- Foot of a collaborative robot arm; it carries the first joint, whose axis is vertical. Datum: floor plane z = 0, on that axis.
- Floor: four M10 bolts on a 180 mm circle; two 8 mm pins on the same circle, opposite each other, 10° from a pair of bolts. It stands on a 240 mm square plate.
- Joint output ring: 80 mm across, facing down at z = 52; eight M8 threads on a 60 mm circle, one 6 mm dowel on that circle, midway between two of them and toward the cable socket.
- Gear above it: 113 mm across from z = 55.5; screw heads within 138 mm from z = 84. A lip seal runs on a flat ring at z = 89.5, 144 mm across.
- Cable tube on the axis, through the output ring: 22 mm bore; its 34 mm flange reaches down to z = 49.5. The harness runs from the cable socket up through it.
- Cable socket in the side, midway between two floor bolts: centre z = 22, seat 100 mm from the axis, flange 40 mm wide and 28 mm high, tail 21 mm across, two M3 screws 30 mm apart.
- Closing plate underneath: 140 mm across, 2 mm thick, four M3 on a 132 mm circle; nothing may touch the floor.
- Loads: 460 N m tilt, 420 N m torque.
- IP54; 1,000 a year.

The tilt puts about 460 / (2 x 0.09) = 2.6 kN on the worst floor bolt, so stiffness and castability set the sizes.

I cast it in A356 in a permanent mould and machine the interfaces. A 10 mm web takes the output ring, with a 2 mm deep pilot to centre it. The M8 screws enter from below, through the harness room. Under the web a ring wall, 62 to 70 mm in radius, carries the load to the solid metal round the floor bolts. Drafted pockets lighten the foot outside it and leave an 8 mm rim. A 32 mm rib stays solid for the socket's bore.

Each floor bolt sits in a recess that opens upward and outward, so a wrench reaches it. The pad under it is 14 mm thick with a 22 mm spot face for a washer. One pin gets a round hole and the other a slot, so tolerance on their spacing can't jam them. The closing plate lies in a 5 mm deep recess, which keeps its screw heads off the floor.

The part in build123d (millimetres):

```python
"""Base. A356 casting, painted white, with four bolt recesses."""

import functools
import math
from build123d import *

J2_HEIGHT = 262
MODULE_SIZES = {  # shoulder, elbow, wrist
    "name": ("Shoulder", "Elbow", "Wrist"),
    # housing
    "band_r": (73, 57, 42),
    "band_w": (12, 11, 8),
    "face": (94, 74, 64),  # barrel's output face from the leg's axis
    "leg": (160, 128, 100),  # leg's output face from the barrel's axis
    "crown_r": (85, 65, 48),
    "crown_y": (0, 4, 4),
    "blend": (18, 15, 18),
    "wall": (8, 7, 5.5),
    "ring_depth": (22, 17, 15),  # bolt rings behind the faces
    "pilot_r": (56, 42.5, 31),
    # slanted cover
    "slant": (28, 29, 30),
    "slant_y": (48, 42, 31),  # where the slanted face crosses the barrel's axis
    "back_y": (100, 86, 74),
    "back_r": (61, 46, 34),
    "back_shift": (4, 4, 4),
    "cover_bulge": (3, 2.5, 2),
    # hub and cap of the link on the barrel
    "hub_r": (66, 50, 38),
    "cap_r": (62, 47.5, 36),
    "cap_seat": (87, 72, 57),
    "cap_h": (12, 9, 7),
    "web": (10, 8, 6),
    # strain-wave gear
    "gear_size": (32, 25, 17),
    "flange_t": (4, 4, 3),  # motor housing's flange
    "gear_flange_r": (69, 53.5, 39.5),
    "gear_r": (56.5, 43, 31.5),
    "spline_r": (50, 38, 26),
    "spline_w": (18, 14, 10),
    "pitch_r": (41, 32, 22),
    "race_r": (46, 35, 25.5),
    "race_w": (16, 13, 10),
    "output_r": (40, 30, 22),
    "output_z": (50, 42, 34),
    "flange_bolts": ((12, 6, 25), (10, 5, 20), (8, 4, 16)),  # count, thread, length
    "flange_bolt_r": (62.5, 48, 35.5),
    "link_bolts": ((8, 8, 20), (8, 6, 16), (8, 4, 12)),
    "link_bolt_r": (30, 23, 17),
    "dowel": ((6, 12), (5, 10), (3, 8)),
    "flange_dowel": ((6, 16), (5, 16), (3, 12)),
    # Reinforced output bearings: rollers of 6, 4.5 and 2.5 mm on circles of 92, 70 and 51 bear 40, 23 and 9 kN at rest, or 1840, 800 and 230 N m of tilt.
    # The worst tilt is a brake stop at full stretch: 460 N m at J1, 420 at J2 and 215 at J3.
    "tilt": (490, 220, 60),  # allowed in motion, N m
    # motor
    "can_r": (54, 41, 30.5),
    "stator_r": (47, 34, 25),
    "stator_length": (40, 34, 22),  # over the end windings
    "end_winding": (6, 4.5, 3.5),
    "rotor_r": (28.5, 21, 16.5),
    "bearing": (("6807", 35, 47, 7), ("6806", 30, 42, 7), ("6705", 25, 32, 4)),
    "shaft_bore_r": (14, 11.5, 9.5),
    "plate_screw": ((3, 16), (3, 16), (2.5, 12)),
    "motor_lead": (6, 4.5, 3.5),
    # brake, encoders and cable tube
    "brake_r": (40, 31, 25),
    "brake_w": (16, 12, 10.5),
    "brake_screw": ((4, 35), (3, 30), (2.5, 30)),
    "brake_screw_r": (36, 27.5, 22),
    "encoder_r": (32, 24.5, 19.5),
    "tube_bearing": (("6705", 25, 32, 4), ("6704", 20, 27, 4), ("6703", 17, 23, 4)),
    "tube_bore_r": (11, 8.5, 7.5),
    "tube_flange_r": (17, 14, 11.5),
    # drive set
    "ledge_y": (26, 23, 13),  # the two ledges that carry the heat spreader
    "ledge_r": (65, 46, 34),  # to their screws
    "ledge_w": (18, 18, 14),
    "board_r": (46, 46, 35),
    "plug_r": (39.5, 39.5, 31),  # to the power sockets
    "supply_angle": (134, 134, 128),
    "plug_h": (24, 24, 17),  # a power plug in its socket
    "pad": (((36, 14), 30), ((36, 14), 30), ((22, 9), 23)),  # size and middle of the pad under each bridge
    "power_wire": (4, 2.8, 2.8),  # the pair that feeds the module
    # ratings. Stretched out level with 10 kg, J2 carries 226 N m and J3 105: over the gears' life rating, within what motors and bridges give
    "torque": ((156, 420), (85, 200), (30, 69)),  # rated and peak, N m
    "speed": (100, 150, 180),
    "watts": (750, 500, 200),
    "brake_torque": (5, 2.5, 0.8),  # at the motor: three times what the load sends back through the gear, and under the gear's momentary peak, twice the repeated one
    "gear_grams": ((1400, 660, 15, 360, 130, 440), (670, 290, 8, 145, 78, 180), (320, 110, 3, 47, 38, 50)),  # outer and output ring, seal, splines, cam
    "motor_grams": ((1150, 310), (520, 105), (160, 29)),
    "brake_grams": (520, 230, 120),
}
LEAD_IN = 0.5
DRAFT = 2
SLIP = 0.02
GAP = 0.5  # between a band and the link that turns beside it
BAND_T = 2
SPLINE_Z, BEARING_Z = 1, -4.5
RETAINER_GROOVE = (0.9, 0.5)
DOWEL_PLAY = 0.03
PILOT_DEPTH = 2
ENCODER_ROOM, ENCODER_FLOOR = 8, 5
FLOAT = 0.8  # end play of the brake disc and of the tube in its bearing
MOTOR_LEAD_ANGLE, BRAKE_LEAD_ANGLE = 90, 270
PROBE_LENGTH = 3.5
PROBE_DEPTH = 2.7
DRIVE_SHIFT = 3
BUS_CABLE = 3.5
STOP_CABLE = 2.5
STRAND_GAP = 0.2
STOP_PLUG_ANGLE, THERMISTOR_PLUG_ANGLE, BRAKE_PLUG_ANGLE = 168, 55, -39
COVER_SCREW_ANGLES = (0, 180)
COVER_SCREW_INSET = 7.5
COVER_THREAD = 7
CAP_SCREW_INSET = 4
BASE_R, BASE_SHOULDER = 105, (102, 40)
BASE_FLANK = ((89, 56), (78.5, 75))
FOOT_BOLT_R, FOOT_HOLE, FOOT_PAD, FOOT_SPOT = 90, 11, 14, 22  # four M10 floor bolts on ISO 7089 washers
FOOT_PIN, FOOT_PIN_DEPTH, FOOT_PIN_ANGLE, FOOT_SLOT = 8, 8, 55, 10  # an 8 H7 hole and, opposite, a slot for the stand's two ISO 2338 pins
RECESS_R, RECESS_FLARE = 13, 38
BASE_RING, BASE_WALL, BASE_RIB, BASE_POCKET = (62, 70), 8, 32, 43
BASE_PLATE_Z = 5
BASE_SCREW_R = 66
SOCKET_Z, SOCKET_SEAT, SOCKET_FLAT, SOCKET_BORE, SOCKET_SCREWS = 22, 100, 30, 22, 30
THREADS = {2: (0.4, 2.4, 3.8, 1.5), 2.5: (0.45, 2.9, 4.5, 2), 3: (0.5, 3.4, 5.5, 2.5), 4: (0.7, 4.5, 7, 3), 5: (0.8, 5.5, 8.5, 4),
           6: (1, 6.6, 10, 5), 8: (1.25, 9, 13, 6)}


class Module:
    """One column of MODULE_SIZES, and the levels and places that follow from it."""

    def __init__(self, column):
        self.__dict__.update({key: row[column] for key, row in MODULE_SIZES.items()})
        self.flange_r = self.band_r - BAND_T
        self.journal_r, self.bearing_r, self.bearing_w = self.bearing[1] / 2, self.bearing[2] / 2, self.bearing[3]
        self.nose_r, self.rotor_seat_r = self.journal_r - 0.5, self.journal_r + 1.25
        self.groove_r = self.journal_r - RETAINER_GROOVE[1]
        self.wall_z = BEARING_Z - self.bearing_w
        self.stator_z = self.wall_z - 1
        self.stator_end = self.stator_z - self.stator_length
        self.stack_z, self.stack_end = self.stator_z - self.end_winding, self.stator_end + self.end_winding
        self.rear_bearing_z = self.stator_end - 1
        self.can_end = self.rear_bearing_z - 2
        self.brake_z = self.rear_bearing_z - self.bearing_w - 3
        self.plate_end = self.brake_z - 1
        self.brake_end = self.brake_z - self.brake_w
        self.floor_z = self.brake_end - ENCODER_ROOM
        self.end = self.floor_z - ENCODER_FLOOR
        self.wave_z = self.flange_t - 1
        self.wave_top = SPLINE_Z + self.spline_w - 2
        self.race_z = self.output_z - self.race_w
        self.tube_seat_r = self.tube_bearing[1] / 2
        self.tube_r = self.tube_seat_r + 0.5
        self.tip_r, self.tip_z = self.nose_r - 1, self.race_z - FLOAT
        self.inner_seal_z = self.race_z - 1.5
        self.tube_bearing_z = self.floor_z - self.tube_bearing[3]
        self.ring_foot = self.floor_z + FLOAT
        self.harness_w = 2 * self.power_wire + BUS_CABLE + STOP_CABLE + 4 * STRAND_GAP
        self.lead_r = (self.can_r + self.stator_r) / 2
        self.probe_r = self.lead_r - self.motor_lead / 2
        self.probe_hole, self.probe_z = polar(self.probe_r, MOTOR_LEAD_ANGLE), self.stator_end + PROBE_DEPTH - PROBE_LENGTH
        self.reader_r = self.encoder_r - 4
        self.web_z = self.output_z + self.web
        self.skirt_z = self.band_w + GAP
        self.skirt_r = self.gear_flange_r + 0.5
        self.heads_z = self.band_w + self.flange_bolts[1] + 1.5
        self.pocket_r = self.gear_r + 2.5
        self.drive = Plane((-DRIVE_SHIFT, self.ledge_y, 0), x_dir=(1, 0, 0), z_dir=(0, 1, 0)).location
        self.ledge_holes = circle(self.ledge_r, 2, 90)
        self.leg_face = Plane((self.leg, 0, 0), x_dir=(0, 1, 0), z_dir=(1, 0, 0)).location
        self.barrel_face = Plane((0, -self.face, 0), x_dir=(-1, 0, 0), z_dir=(0, -1, 0)).location
        # The barrel is an ellipsoid, so the slanted mouth is an ellipse.
        self.barrel_half = (self.face + self.crown_y) / math.sqrt(1 - (self.band_r / self.crown_r) ** 2)
        c, s = math.cos(math.radians(self.slant)), math.sin(math.radians(self.slant))
        off = (self.slant_y - self.crown_y) / self.barrel_half
        square = (c / self.crown_r) ** 2 + (s / self.barrel_half) ** 2
        shift = -s * off / self.barrel_half / square
        size = 1 - off ** 2 + square * shift ** 2
        self.mouth_size = (math.sqrt(size / square), self.crown_r * math.sqrt(size))
        self.mouth = Plane((shift * c, self.slant_y + shift * s, 0), x_dir=(c, s, 0), z_dir=(-s, c, 0)).location
        self.cover_screws = [(round((self.mouth_size[0] - COVER_SCREW_INSET) * math.cos(math.radians(a)), 1),
                              round((self.mouth_size[1] - COVER_SCREW_INSET) * math.sin(math.radians(a)), 1)) for a in COVER_SCREW_ANGLES]
        self.flange_holes = circle(self.flange_bolt_r, self.flange_bolts[0])
        self.keeper_holes = circle(self.flange_bolt_r, 2, 180 / self.flange_bolts[0])
        self.flange_pins = [polar(self.flange_bolt_r, -180 / self.flange_bolts[0]), polar(self.flange_bolt_r, 180 - 540 / self.flange_bolts[0])]  # uneven: one way only
        self.pin_z = self.band_w - 1 - self.flange_dowel[1]
        self.slot_angle = 180 - 360 / self.flange_bolts[0]  # of the line through both dowels
        self.link_holes = circle(self.link_bolt_r, self.link_bolts[0], 180 / self.link_bolts[0])
        self.dowel_hole = (self.link_bolt_r, 0)
        self.plate_holes = circle(self.lead_r, 4, 45)
        self.brake_holes = circle(self.brake_screw_r, 3)
        self.reader_holes = circle(self.reader_r, 2)
        self.reader_plug = polar(self.reader_r, BRAKE_LEAD_ANGLE)
        self.cap_holes = circle(self.cap_r - CAP_SCREW_INSET, 2, 90)
        # Sockets on the power board; each has its twin across the X axis.
        self.supply_plug, self.motor_plug = polar(self.plug_r, self.supply_angle), polar(self.plug_r, 90)
        self.stop_plug, self.thermistor_plug, self.brake_plug = (polar(self.board_r - 4.5, a) for a in (STOP_PLUG_ANGLE, THERMISTOR_PLUG_ANGLE, BRAKE_PLUG_ANGLE))


def polar(r, angle):
    return r * math.cos(math.radians(angle)), r * math.sin(math.radians(angle))


def circle(r, count, start=0):
    return [polar(r, start + k * 360 / count) for k in range(count)]


SHOULDER, ELBOW, WRIST = MODULES = [Module(column) for column in range(3)]
BASE_FACE = Plane((0, 0, J2_HEIGHT - SHOULDER.leg), x_dir=(1, 0, 0), z_dir=(0, 0, -1)).location
FOOT_HOLES, BASE_PLATE_HOLES = circle(FOOT_BOLT_R, 4, 45), circle(BASE_SCREW_R, 4, 45)
FOOT_PINS = circle(FOOT_BOLT_R, 2, FOOT_PIN_ANGLE)
SOCKET_FACE = Plane((SOCKET_SEAT, 0, SOCKET_Z), x_dir=(0, 1, 0), z_dir=(1, 0, 0)).location
SOCKET_HOLES = circle(SOCKET_SCREWS / 2, 2)


def chamfered(profile):
    """The points of a half section; a third number chamfers that corner."""
    points = []
    for before, (r, z, *size), after in zip(profile[-1:] + profile, profile, profile[1:] + profile[:1]):
        for other in (before, after) if size else ():
            step = size[0] / math.dist((r, z), other[:2])
            points.append((r + (other[0] - r) * step, z + (other[1] - z) * step))
        if not size:
            points.append((r, z))
    return points


def half_section(profile):
    with BuildSketch(Plane.XZ) as sketch:
        with BuildLine():
            Polyline(chamfered(profile), close=True)
        make_face()
    return sketch.sketch


def turned(profile):
    with BuildPart() as part:
        revolve(half_section(profile), Axis.Z)
    return part.part


def holes(points, diameter, start, end, place=Location(), mode=Mode.SUBTRACT):
    """Round holes along Z of place, between two levels."""
    with Locations(*[place * Pos(x, y, (start + end) / 2) for x, y in points]):
        Cylinder(diameter / 2, abs(end - start), mode=mode)


def tap_drill(size):
    return round(size - THREADS[size][0], 2 if size < 3 else 1)


def drill_depth(size, depth):
    return depth + 2 * THREADS[size][0]


def tapped(points, size, start, depth, place=Location()):
    """Blind threads; a negative depth runs toward -Z."""
    holes(points, size, start, start + depth, place)
    holes(points, tap_drill(size), start, start + math.copysign(drill_depth(size, abs(depth)), depth), place)


def reamed(points, size, start, depth, place=Location()):
    """Blind holes for pins; the drill goes a little deeper than the reamer."""
    holes(points, size, start, start + depth, place)
    holes(points, round(size - 0.2, 1), start, start + depth + math.copysign(0.6, depth), place)


def block(x, y, z, place=Location(), mode=Mode.ADD):
    with Locations(place * Pos(sum(x) / 2, sum(y) / 2, sum(z) / 2)):
        Box(abs(x[1] - x[0]), abs(y[1] - y[0]), abs(z[1] - z[0]), mode=mode)


def gear_pocket(m, stock=0):
    """Room for the gear and the heads of its screws, the pilot for the output ring, and the way for the harness."""
    floor, way_r = m.output_z - PILOT_DEPTH, m.tube_flange_r + 1
    if stock:
        return [(0, m.skirt_z - stock - 1), (m.pocket_r + 1, m.skirt_z - stock - 1), (m.pocket_r - stock, floor - stock, 2), (0, floor - stock)]
    return [(0, m.skirt_z), (m.skirt_r, m.skirt_z), (m.skirt_r, m.heads_z), (m.pocket_r + 1, m.heads_z), (m.pocket_r + 1, floor), (m.output_r + SLIP, floor, LEAD_IN),
            (m.output_r + SLIP, m.output_z), (way_r, m.output_z), (way_r, m.web_z + 3), (0, m.web_z + 3)]


def spot_face(m):
    return THREADS[m.link_bolts[1]][2] + 1


def machine_hub(m, place):
    with Locations(place):
        add(turned(gear_pocket(m)), mode=Mode.SUBTRACT)
    holes(m.link_holes, THREADS[m.link_bolts[1]][1], m.output_z, m.web_z, place)
    holes(m.link_holes, spot_face(m), m.web_z, m.web_z + 3, place)
    holes([m.dowel_hole], m.dowel[0] + DOWEL_PLAY, m.output_z, m.web_z + 3, place)


WEB_SKIN = 1  # left as cast between the spot faces of the link's screws


def recess_outline(grow, z):
    """Plan of a bolt recess: round at the back, flaring toward the rim."""
    r, reach = RECESS_R + grow, 45
    x, y = polar(r, 90 + RECESS_FLARE)
    dx, dy = polar(reach, RECESS_FLARE)
    with BuildSketch(Plane.XY.offset(z)) as plan:
        with BuildLine():
            ThreePointArc((x, y), (-r, 0), (x, -y))
            Polyline((x, -y), (x + dx, -y - dy), (x + dx, y + dy), (x, y))
        make_face()
    return plan.sketch.moved(Pos(FOOT_BOLT_R + 1, 0, 0))


def bolt_recess(bottom):
    top = J2_HEIGHT - SHOULDER.leg
    with BuildPart() as recess:
        loft([recess_outline(0, bottom), recess_outline((top - bottom) * math.tan(math.radians(DRAFT)), top)], ruled=True)
        fillet(recess.faces().sort_by(Axis.Z)[0].edges().sort_by(Axis.X)[:3], 1.5)
    return recess.part


@functools.cache
def base_skin(stock=0):
    top = J2_HEIGHT - SHOULDER.leg - SHOULDER.skirt_z
    with BuildPart() as skin:
        with BuildSketch(Plane.XZ) as flank:
            with BuildLine():
                Polyline((SHOULDER.band_r - stock / 6, top + stock), (0, top + stock), (0, -stock), (BASE_R + stock / 13, -stock), BASE_SHOULDER)
                Spline(BASE_SHOULDER, *BASE_FLANK, (SHOULDER.band_r - stock / 6, top + stock))
            make_face()
            fillet(flank.vertices().sort_by_distance((*BASE_SHOULDER, 0))[0], 12)
        revolve(axis=Axis.Z)
        with PolarLocations(0, 4, 45):
            add(bolt_recess(FOOT_PAD + 1.2), mode=Mode.SUBTRACT)
        fillet([e for e in skin.edges().filter_by(GeomType.BSPLINE) if e.bounding_box().min.Z > FOOT_PAD and abs(e.center().Y) > 1], 5)
    return skin.part


@functools.cache
def base_rooms(stock=0):
    """The harness's room under the web, and the pockets between the bolt recesses."""
    inner, outer = BASE_RING
    web = J2_HEIGHT - SHOULDER.leg - SHOULDER.web_z - WEB_SKIN
    rim_r = BASE_R - BASE_WALL
    spans = [(angle, -BASE_POCKET, BASE_POCKET) for angle in (90, 180, 270)] + [(0, BASE_RIB / 2, BASE_POCKET), (0, -BASE_POCKET, -BASE_RIB / 2)]
    with BuildPart() as rooms:
        for angle, left, right in spans:
            loft([Face.make_rect(BASE_R, right - left - z / 15).moved(Rot(0, 0, angle) * Pos(BASE_R / 2 + 50, (left + right) / 2, z)) for z in (-3, 70)])
        revolve(half_section([(outer, -stock), (rim_r, -stock), (rim_r - 3, BASE_SHOULDER[1] - 4), (outer + 7, 60), (outer + 2, 60)]), Axis.Z, mode=Mode.INTERSECT)
        fillet([e for e in rooms.edges() if e.bounding_box().max.Z > 1], 2)
        revolve(half_section([(0, -stock), (inner, -stock), (inner - 1.5, web, 4), (0, web)]), Axis.Z)
    return rooms.part


with BuildPart() as base:
    add(base_skin())
    add(base_rooms(), mode=Mode.SUBTRACT)
    machine_hub(SHOULDER, BASE_FACE)
    holes(FOOT_HOLES, FOOT_HOLE, 0, FOOT_PAD)
    holes(FOOT_HOLES, FOOT_SPOT, FOOT_PAD, FOOT_PAD + 5)
    reamed(FOOT_PINS[:1], FOOT_PIN, 0, FOOT_PIN_DEPTH)
    with BuildSketch():
        with Locations(FOOT_PINS[1]):
            SlotOverall(FOOT_SLOT, FOOT_PIN + 0.02, FOOT_PIN_ANGLE)
    extrude(amount=FOOT_PIN_DEPTH, mode=Mode.SUBTRACT)
    holes([(0, 0)], 2 * BASE_RING[1] + 1, 0, BASE_PLATE_Z)
    tapped(BASE_PLATE_HOLES, 3, BASE_PLATE_Z, COVER_THREAD)
    block((-BASE_R, BASE_R), (-SOCKET_FLAT / 2, SOCKET_FLAT / 2), (0, 10), SOCKET_FACE, Mode.SUBTRACT)
    holes([(0, 0)], SOCKET_BORE, 0, BASE_RING[0] - SOCKET_SEAT - 5, SOCKET_FACE)
    tapped(SOCKET_HOLES, 3, 0, -COVER_THREAD, SOCKET_FACE)

result = base.part
```
